The frame of a gripping head has two upright webs and, outside them, two tubes that run parallel. At the front and the rear, one part must close the frame and join all four ends.

From the head's middle: the webs are 6.35 thick with inner faces at ±202, and run from the top plane down 243 mm. The tubes are 50.8 wide and 63.5 high, with outer faces at ±392 and tops in the same plane. All end flush. Each tube end may bring 0.7 kN downward from the jaws' guide rods. The jaws slide past underneath, 138 mm below the top plane. 36 a year; the tubes' ends should be closed.

A flat plate across all four ends is the simplest tie. It is S235, 9.53 thick and 784 long, laser-cut.

Only its ends have to be as deep as the tubes: there it is 63.5 mm and covers each tube's whole section, which closes its end. Between them it is 38 mm deep, with a slope of 25 mm length at each step.

The part from web to tube works as a cantilever. 0.7 kN at 158 mm is 111 N m, and the 38 mm depth gives 9.53 x 38²/6 = 2,290 mm³, so about 48 N/mm². Even the deep ends stay 74 mm above the jaws. There are no holes, and front and rear are the same piece. It is painted with the head after welding.

The model, in FreeCAD:

```python
"""Head edge."""

import FreeCAD as App
import Part
from FreeCAD import Vector

T10 = 9.53
HEAD_HALF, HEAD_SIDE = (392, 440), (50.8, 63.5)


def plate(thickness, outline):
    """A flat piece: outline is a list of corners."""
    points = [Vector(x, y, 0) for x, y in outline]
    wire = Part.makePolygon(points + points[:1])
    return Part.Face(wire).extrude(Vector(0, 0, thickness))


half, (side, deep) = HEAD_HALF[0], HEAD_SIDE
right = [(half - side - 25, -38), (half - side, -deep), (half, -deep), (half, 0)]

result = plate(T10, right + [(-x, y) for x, y in right[::-1]])
Part.show(result)
```
